Two of the motors in a camera gimbal are carried by an arm at their back. Design the piece that joins arm to motor and covers the motor's open back, with its circuit board and thin looms; 120 a year. Take the motor's axis and back face as datum. The motor is 48 mm across, with four M2.5 threads on a 41 mm circle at 45 degrees to the arm. The arm is a bar 22 mm wide and 7 mm thick. It lies flat against the back face, comes in from one side, and ends 11 mm short of the axis. It has two M2.5 threads 6.5 mm to each side of its middle, 17.5 mm from the axis. The looms come in along a groove in the middle of its motor side, 6 mm wide, 4.5 mm deep and open at the arm's end. The joint must bear 1.7 N m of bending and keep the arm from twisting, outdoors.

One cup does both jobs. A slot 22.1 mm wide and 7 mm deep takes the arm, so the bar is trapped between cup and motor, with 0.05 mm at each side against twisting.

Two screws pull the bar into the slot. Their shortest lever to an edge of the contact is 5.5 mm, so 1.7 N m means about 310 N, or 155 N each, roughly 45 MPa in an M2.5 screw. Four more go through to the motor.

The cup is 18 mm deep: 7 for the bar, 8 of solid metal behind it, and 3 for the counterbores that sink the heads. They are 5.3 mm across for 4.5 mm heads. Away from the bar it is hollowed 16 mm deep, down to a 2 mm floor, which saves mass and leaves room for looms. Bosses of 7 mm stay round the long screws.

A turned 6061 blank is milled inside, tumbled and anodised. Inner corners are rounded to 3.2 mm for the cutter.

The part in FreeCAD (millimetres):

```python
"""Motor cap. Closes a motor's back from z = 0 down; an arm lies in its slot toward +y."""

import math
import FreeCAD as App
import Part
from FreeCAD import Vector

CLEAR = {2: 2.4, 2.5: 2.9, 3: 3.4, 4: 4.5}
GM_D = 48
GM_PCD = 41
CAP_T, CAP_ROOM_D, CAP_FLOOR, CAP_BAR_HOLES = 18, 44, 2, (6.5, 17.5)
CAP_BORE_D, CAP_BORE = 5.3, 3  # counterbores for ISO 4762 M2.5 heads
CAP_EDGE_R, CAP_BOSS_D, CAP_CORNER_R = 2, 7, 3.2
BAR_W = 22
BAR_T = 7
BAR_END = 11


def polar(r, angle):
    return Vector(r * math.cos(math.radians(angle)), r * math.sin(math.radians(angle)), 0)


def ring_of(pcd, count, start=0):
    return [polar(pcd / 2, start + 360 * k / count) for k in range(count)]


def arc(centre, start, end):
    """The shorter arc about centre from start to end."""
    middle = (start + end - centre * 2).normalize() * (start - centre).Length
    return Part.Arc(start, centre + middle, end).toShape()


GM_HOLES = ring_of(GM_PCD, 4, 45)
BAR_HOLES = [Vector(s * CAP_BAR_HOLES[0], CAP_BAR_HOLES[1], 0) for s in (1, -1)]


def room_outline():
    """The room around the bosses, its corners rounded for the cutter."""
    room_r, boss_r = CAP_ROOM_D / 2, CAP_BOSS_D / 2
    # centres of the corner arcs, counterclockwise, two at each boss
    r = room_r - CAP_CORNER_R
    reach = boss_r + CAP_CORNER_R
    pcr = GM_PCD / 2
    swing = math.degrees(math.acos((r**2 + pcr**2 - reach**2) / (2 * r * pcr)))
    y = BAR_END + 1 - CAP_CORNER_R
    x = GM_HOLES[0].x - math.sqrt(reach**2 - (GM_HOLES[0].y - y) ** 2)
    corners = [
        polar(r, 45 - swing), Vector(x, y, 0),
        Vector(-x, y, 0), polar(r, 135 + swing),
        polar(r, 225 - swing), polar(r, 225 + swing),
        polar(r, 315 - swing), polar(r, 315 + swing),
    ]
    # where the corner arcs meet the room's wall
    walls = [p * (room_r / r) for p in corners]
    for k in (1, 2):
        walls[k] = corners[k] + Vector(0, CAP_CORNER_R, 0)

    edges = []
    for k, boss in enumerate(GM_HOLES):
        i, j = 2 * k, 2 * k + 1
        start = boss + (corners[i] - boss) * (boss_r / reach)
        end = boss + (corners[j] - boss) * (boss_r / reach)
        edges.append(arc(corners[i], walls[i], start))
        edges.append(arc(boss, start, end))
        edges.append(arc(corners[j], end, walls[j]))
        following = walls[(j + 1) % len(walls)]
        if k == 0:  # the flat wall toward the arm
            edges.append(Part.LineSegment(walls[j], following).toShape())
        else:
            edges.append(arc(Vector(0, 0, 0), walls[j], following))
    return Part.Wire(edges)


cap = Part.makeCylinder(GM_D / 2, CAP_T, Vector(0, 0, -CAP_T))
cap = cap.makeFillet(CAP_EDGE_R, [e for e in cap.Edges if e.CenterOfMass.z < -CAP_T + 0.01])

room = Part.Face(room_outline()).extrude(Vector(0, 0, CAP_FLOOR - CAP_T))
cap = cap.cut(room)

slot_w = BAR_W + 0.1
cap = cap.cut(Part.makeBox(slot_w, GM_D, BAR_T, Vector(-slot_w / 2, 0, -BAR_T)))

for p in GM_HOLES + BAR_HOLES:
    base = Vector(p.x, p.y, -CAP_T - 1)
    hole = Part.makeCylinder(CLEAR[2.5] / 2, CAP_T + 2, base)
    bore = Part.makeCylinder(CAP_BORE_D / 2, CAP_BORE + 1, base)
    cap = cap.cut(hole.fuse(bore))

result = cap.removeSplitter()
Part.show(result)
```
